A drum round a robot's forearm hides a moving loop of cables and hoses. You design the half that lets the bundle in; another half closes the circle.

Lengths count from the middle of the rear ring, forward positive, and angles from the joint between the halves. Two rings, 297 mm across and 12 mm thick, sit at 0 and 245, with radial M5 threads at 8, 60, 135 and 172°. The rear ring has two more, at 85 and 111°, for a cable saddle. Its screw at 60° also holds the drum's earth terminal, 12 mm wide, on the outside of your half, as the bundle carries 500 V. The entry is at 53 mm and 98°, for an 80 × 64 mm edge grommet. Its hood is riveted 28 mm fore and aft and 18.5° to each side, with 4 mm rivets.

A wall stands at −22. In front, a turning cap of 305 mm bore starts at 268 and slides on a 2 mm strip round your edge. Loads are knocks, sparks and a rubbing bundle. 300 a year.

A plain half cylinder can be cut flat and rolled, so 300 a year need no mould of this size. I take 1.5 mm aluminium 5052-H32. With an outside radius of 150 mm its inside lies on the rings, and a 2 mm strip on top still fits the cap.

The shell runs from −18 to 285 mm: 4 mm clear of the wall behind, and 17 mm inside the cap in front, enough for the strip to bear on. It stops half a degree short of the joint at each side, which leaves a 2.6 mm seam with the other half and takes up rolling error. Window, screw holes of 5.5 mm and rivet holes of 4.2 mm are all lasered in the flat. Cables and hands touch the edges, so they are brushed to a 0.3 mm break before black powder coating. The coating would insulate the earth terminal, so a 16 mm circle round the rear hole at 60° is masked on the outside and stays bare.

CAD program (build123d, mm):

```python
"""Drum top. x runs forward along the drum's axis, with the middle of the rear ring at x = 237; angles count from +y toward +z."""

from math import degrees
from build123d import *

O = (0, 0)
EDGE_BREAK = 0.3  # of the outline; the edges of window and holes are drawn square
CLEAR = {3: 3.4, 4: 4.5, 5: 5.5, 6: 6.6, 8: 9, 10: 11, 12: 13.5, 16: 17.5, 20: 22}  # ISO 273


def grid(us, vs):
    return tuple((u, v) for u in us for v in vs)


CASING_FRONT = 215
FOREARM_FLANGE = (262, 231)
DRUM_R = 150
DRUM_T = 1.5
DRUM_ENDS = (CASING_FRONT + 4, 522)
DRUM_RING_T = 12
DRUM_RINGS = (FOREARM_FLANGE[1], 476)
DRUM_SCREWS = (8, 60, 135, 172)
DRUM_SEAM, INLET_ANGLE, INLET_X, INLET = -62, 36, 290, (80, 64)
STRAP_ANGLES = (-13, 13)
RIVET_HOLE = 4.2
HOOD_RIVETS = grid((INLET_X - 28, INLET_X + 28), (-18.5, 18.5))
WAYS = {"+X": (1, 0, 0), "-X": (-1, 0, 0), "+Y": (0, 1, 0), "-Y": (0, -1, 0), "+Z": (0, 0, 1), "-Z": (0, 0, -1)}
CUT = Mode.SUBTRACT


def point(way, level, at=O):
    return Vector({"X": (level, *at), "Y": (at[0], level, at[1]), "Z": (*at, level)}[way[1]])


def plane(way, level=0, at=O):
    return Plane(point(way, level, at), (0, 1, 0) if way[1] == "X" else (1, 0, 0), WAYS[way])


def pad(size, at=O):
    """A circle, a slot or a rectangle with round corners."""
    w, h, r = (*size, 0)[:3] if isinstance(size, tuple) else (size, size, size / 2)
    with BuildSketch() as sketch:
        with Locations(at):
            if w == h == 2 * r:
                Circle(r)
            elif min(w, h) == 2 * r:
                SlotOverall(max(w, h), 2 * r, rotation=90 * (h > w))
            elif r:
                RectangleRounded(w, h, r)
            else:
                Rectangle(w, h)
    return sketch.face()


DRUM_GAP, DRUM_INLET = 0.5, INLET_ANGLE - DRUM_SEAM  # degrees from the seam
STRAP_X = DRUM_RINGS[0] + DRUM_RING_T / 2


def drum_holes(inlet):
    return grid([x + DRUM_RING_T / 2 for x in DRUM_RINGS], DRUM_SCREWS) + grid((STRAP_X,), [DRUM_INLET + a for a in STRAP_ANGLES]) * inlet


def on_drum(x, angle, r=DRUM_R):
    return Rot(angle, 0, 0) * Location(plane("+Y", r, (x, 0)))


inlet = True

sector = lambda x0, x1, a0, a1, t: Solid.revolve(Rot(a0, 0, 0) * pad((x1 - x0, t), ((x0 + x1) / 2, DRUM_R - DRUM_T / 2)), a1 - a0, Axis.X)
with BuildPart() as part:
    add(sector(*DRUM_ENDS, DRUM_GAP, 180 - DRUM_GAP, DRUM_T))
    chamfer(part.faces().filter_by(GeomType.CYLINDER).edges(), EDGE_BREAK)
    with Locations(*(on_drum(*at) for at in drum_holes(inlet))):
        Cylinder(CLEAR[5] / 2, 8, mode=CUT)
    if inlet:
        half = degrees(INLET[1] / 2 / (DRUM_R - DRUM_T / 2))
        add(sector(INLET_X - INLET[0] / 2, INLET_X + INLET[0] / 2, DRUM_INLET - half, DRUM_INLET + half, 8), mode=CUT)
        with Locations(*(on_drum(x, DRUM_INLET + a) for x, a in HOOD_RIVETS)):
            Cylinder(RIVET_HOLE / 2, 8, mode=CUT)

result = part.part
```
